- Post inside the lamp housing of a hospital robot. It ties a lamp tower, which stands on the housing's lid, down to the deck.
- Below: a housing floor 1.52 mm thick with a 9 mm hole, on a 6.35 mm deck with a captive M8 nut under it. The nut's thread starts 6.5 mm below the floor's upper face and is 6.9 mm long.
- Above: the lid's underside, 141.1 mm over the floor's upper face. An M6 × 16 screw comes down through 5.7 mm of lid, gasket and tower foot.
- Load: up to 600 N, pull or push, when someone shoves the tower's top with 150 N.
- It is fitted from above, in a deep housing.
- Needed: 480 a year.

The length is given: 141.1 mm between floor and lid. What remains is how to tighten the post and how to join it at each end.

Hexagon bar, 14.3 mm across flats, answers the first. A spanner grips it anywhere along its height. Free-cutting steel turns quickly and gives strong threads. The bar is sawn, turned at one end, tapped at the other and zinc-plated.

The lower end is an M8 stud 15 mm long, which passes right through the captive nut. A neck of 6.2 mm diameter and 2 mm length next to the shoulder gives the threading tool room to run out. The hexagon would seat without it, since the floor's hole is 9 mm wide and the nut's thread starts 6.5 mm down. The neck is the weakest section of the stud, and 600 N gives only 20 MPa there.

The upper end has an M6 thread 16 mm deep. The screw enters about 10 mm and can't bottom.

The part in build123d (millimetres):

```python
"""Pillar."""

import math
from build123d import *

T_COVER = 1.52
T_LID = 3.04
T_DECK = 6.35
PITCH = {3: 0.5, 4: 0.7, 5: 0.8, 6: 1, 8: 1.25, 12: 1.75}
DECK_Z = 310
DECK_TOP = DECK_Z + T_DECK
LID_TOP = 462
LID_Z = LID_TOP - T_LID
FLOOR_TOP = DECK_TOP + T_COVER
PILLAR_AF = 14.287
PILLAR_STUD = 15
PILLAR_TAP = 16
PILLAR_NECK, PILLAR_RELIEF = 6.2, 2
PILLAR_L = LID_Z - FLOOR_TOP


def outline(*corners):
    """A flat face through corners (x, y) or (x, y, radius)."""
    if sum(a[0] * b[1] - a[1] * b[0] for a, b in zip(corners, corners[1:] + corners[:1])) < 0:
        corners = corners[::-1]
    points, turns, edges = [Vector(*c[:2]) for c in corners], [], []
    for k, here in enumerate(points):
        back, on = (points[k - 1] - here).normalized(), (points[(k + 1) % len(points)] - here).normalized()
        radius, half = (*corners[k], 0)[2], math.radians(back.get_angle(on)) / 2
        reach = radius / math.tan(half)
        turns.append((here + back * reach, here + (back + on).normalized() * radius * (1 / math.sin(half) - 1) if radius else None, here + on * reach))
    for before, (start, middle, end) in zip(turns[-1:] + turns, turns):
        if (start - before[2]).length > 1e-6:
            edges.append(Edge.make_line(before[2], start))
        if middle is not None:
            edges.append(Edge.make_three_point_arc(start, middle, end))
    return Face(Wire(edges))


def holes(points, d, depth=None, on=Location()):
    with Locations(*[on * Pos(*p) for p in points]):
        Hole(d / 2, depth)


def tapped(size, depth, on):
    """A blind thread, and the drilled hole that runs three pitches past it."""
    holes([(0, 0)], size, depth, on)
    holes([(0, 0)], round(size - PITCH[size] + 0.01, 1), depth + 3 * PITCH[size], on)


with BuildPart() as pillar:
    with BuildSketch():
        RegularPolygon(PILLAR_AF / 2, 6, major_radius=False)
    extrude(amount=PILLAR_L)
    revolve(Plane.XZ * outline((0, 0), (PILLAR_NECK / 2, 0), (PILLAR_NECK / 2, -PILLAR_RELIEF), (4, -PILLAR_RELIEF), (4, 0.8 - PILLAR_STUD), (3.2, -PILLAR_STUD), (0, -PILLAR_STUD)), Axis.Z)
    tapped(6, PILLAR_TAP, Pos(0, 0, PILLAR_L))

result = pillar.part
```
